- Upper half of a generator's petrol tank; the lower half meets it in a flat seam.
- Datum: the tank's centre in the seam; x along the machine, z up.
- It must add at least 8.5 litres above the seam.
- Plan limit 535 × 420 mm, with 25 mm uprights centred at (±280, ±212.5).
- Four rubber grommets with 13 mm necks hold both halves at (±254, ±186.5).
- At the centre, a filler neck with a flat flange of 86 mm is joined on, over a 40 mm opening. Neck and cap add 13 mm, and must stay below z = 83, the frame's top.
- A level gauge needs a 32 mm hole and a level face 52 mm across. Its float reaches 85 mm below that face; the lower half's floor is at z = -36.
- Rain must run off. Shaking, petrol inside. 50,000 a year.

The tank must be tight and stiff in thin sheet, so I draw this half from 0.8 mm DC01 with a flat flange for a seam weld. Walls of 478 × 372 mm slope by 4°, with 24 mm corners. Under the crown they are only some 35 mm high at the corners, 1.5 times the radius there, so one draw makes them.

The roof is crowned: a 1,500 mm radius along the tank, and a fall of 12° towards front and back. Water runs off, and the sheet is stiffer than a flat one. The mean height is about 55 mm, so it holds 472 × 366 × 55 mm = 9.5 litres.

The crown would leave neck and gauge on a curve, so each gets a flat seat. The neck's is 64 mm above the seam, which puts the cap's top at 77 mm, still below 83 mm. It stands 0.5 mm above the crown's crest and is built up at its sides like the gauge's, so rain runs off it. A seat sunk into the crown, 2 mm lower, would lie 0.8 to 1.5 mm below the sheet around it, and rain would stand round the neck's flange. The strainer hangs in the neck and carries the fill mark, so I ask its designer to set the mark 2 mm lower on it; otherwise the room above the petrol shrinks from 0.5 to under 0.4 litres. The gauge's seat, at x = -147, leaves its float 9 mm above the floor.

The flange is 530 × 406 mm. The seam passes between wall and grommet holes. All holes are pierced last.

The model, in FreeCAD:

```python
"""Tank top. z = 0 is the flange's upper face, 0.8 mm above the seam."""

from math import cos, radians, sin, tan

import FreeCAD as App
import Part
from FreeCAD import Vector

FRAME_X = 280
FRAME_Y = 212.5
TANK_T, TANK_SIZE, TANK_CORNER, TANK_DRAFT = 0.8, (478, 372), 24, 4
TANK_FLANGE, TANK_UP, CROWN_R, CROWN_FLAT, CROWN_FALL = (530, 406), 63, 1500, 130, 12
TANK_BOLT_X = FRAME_X - 26
TANK_BOLT_Y = FRAME_Y - 26
GROMMET_D = 13
NECK_Z = 63.5  # above the crown's crest, so that rain runs off
NECK_FLANGE = 86
FILLER_D = 40
GAUGE_X, GAUGE_Z, GAUGE_HOLE = -147, 57, 32


def drafted_block(size, corner, r_low, r_high, z, depth):
    """Block with drafted walls; its corners are cones, upright on the centres of the corner radius."""
    cx, cy = size[0] / 2 - corner, size[1] / 2 - corner
    top = z + depth
    along_x = [
        Vector(-cx - r_low, -cy, z),
        Vector(cx + r_low, -cy, z),
        Vector(cx + r_high, -cy, top),
        Vector(-cx - r_high, -cy, top),
    ]
    along_y = [
        Vector(-cx, -cy - r_low, z),
        Vector(-cx, cy + r_low, z),
        Vector(-cx, cy + r_high, top),
        Vector(-cx, -cy - r_high, top),
    ]
    block = Part.Face(Part.makePolygon(along_x + along_x[:1])).extrude(Vector(0, 2 * cy, 0))
    parts = [Part.Face(Part.makePolygon(along_y + along_y[:1])).extrude(Vector(2 * cx, 0, 0))]
    for i, (sx, sy) in enumerate(((1, 1), (-1, 1), (-1, -1), (1, -1))):
        quarter = Part.makeCone(r_low, r_high, depth, Vector(0, 0, 0), Vector(0, 0, 1), 90)
        quarter = quarter.rotated(Vector(0, 0, 0), Vector(0, 0, 1), 90 * i)
        parts.append(quarter.translated(Vector(sx * cx, sy * cy, z)))
    return block.multiFuse(parts).removeSplitter()


def pan(size, corner, depth, edge, draft, inset, foot, crown):
    """What the drawn wall encloses, inset from its outer face; it stands on a flat flange, with a foot radius between them."""
    x, y = size
    step = inset * tan(radians(45 - draft / 2))
    r_low = corner - step
    r_high = r_low - depth * tan(radians(draft))
    body = drafted_block(size, corner, r_low, r_high, -inset, depth).common(crown)

    # the rim, where the walls meet the crown
    rim = [
        e
        for e in body.Edges
        if e.BoundBox.ZMin > 1
        and (abs(e.CenterOfMass.x) > x / 2 - 40 or abs(e.CenterOfMass.y) > y / 2 - 40)
    ]
    body = body.makeFillet(edge - inset, rim)

    flange = Part.makeBox(
        x + 120, y + 120, 20, Vector(-x / 2 - 60, -y / 2 - 60, -inset - 20)
    )
    body = body.fuse(flange).removeSplitter()
    foot_edges = [
        e
        for e in body.Edges
        if abs(e.CenterOfMass.x) < x / 2 + 5
        and abs(e.CenterOfMass.y) < y / 2 + 5
        and abs(e.CenterOfMass.z + inset) < 0.1
    ]
    return body.makeFillet(foot + inset, foot_edges)


TANK_BOLTS = [(x * TANK_BOLT_X, y * TANK_BOLT_Y) for x, y in ((1, 1), (-1, 1), (-1, -1), (1, -1))]


def tank_top_form(inset):
    top, side = TANK_UP - inset, TANK_SIZE[1] / 2 + 10
    fall = radians(CROWN_FALL)
    low = top - (side - CROWN_FLAT) * tan(fall)

    # bends of radius 20 between the flat and the falling sides
    bend = 20
    flat = CROWN_FLAT - bend * tan(fall / 2)
    right = [
        Vector(0, flat + bend * sin(a), top - bend + bend * cos(a)) for a in (0, fall / 2, fall)
    ]
    left = [Vector(0, -p.y, p.z) for p in reversed(right)]
    sides = Part.makePolygon(
        [
            right[2],
            Vector(0, side, low),
            Vector(0, side, -60),
            Vector(0, -side, -60),
            Vector(0, -side, low),
            left[0],
        ]
    )
    section = Part.Wire(
        sides.Edges
        + [
            Part.Arc(*left).toShape(),
            Part.makeLine(left[2], right[0]),
            Part.Arc(*right).toShape(),
        ]
    )
    centre = Vector(0, 0, TANK_UP - CROWN_R)
    crown = (
        Part.Face(section)
        .revolve(centre, Vector(0, 1, 0), 24)
        .rotated(centre, Vector(0, 1, 0), -12)
    )

    # flat seat of the neck, built up from the crown
    neck_seat = Part.makeCone(
        NECK_FLANGE / 2 + 14, NECK_FLANGE / 2 + 2, 4, Vector(0, 0, NECK_Z - inset - 4)
    )
    # level seat of the gauge
    seat_z = GAUGE_Z - inset
    gauge_cut = Part.makeCone(27, 57, 10, Vector(GAUGE_X, 0, seat_z))
    gauge_seat = Part.makeCone(57, 27, 10, Vector(GAUGE_X, 0, seat_z - 10))

    return (
        pan(TANK_SIZE, TANK_CORNER, TANK_UP + 5, 5, TANK_DRAFT, inset, 4, crown)
        .fuse(neck_seat)
        .cut(gauge_cut)
        .fuse(gauge_seat)
        .removeSplitter()
    )


TANK_TOP_HOLES = [(0, 0, FILLER_D), (GAUGE_X, 0, GAUGE_HOLE)] + [(*at, GROMMET_D) for at in TANK_BOLTS]

blank = Part.makeBox(*TANK_FLANGE, 200, Vector(-TANK_FLANGE[0] / 2, -TANK_FLANGE[1] / 2, -100))
blank = blank.makeFillet(14, [e for e in blank.Edges if e.BoundBox.ZLength > 100])
for x, y, d in TANK_TOP_HOLES:
    blank = blank.cut(Part.makeCylinder(d / 2, 200, Vector(x, y, -100)))

result = tank_top_form(0).cut(tank_top_form(TANK_T)).common(blank).removeSplitter()
Part.show(result)
```
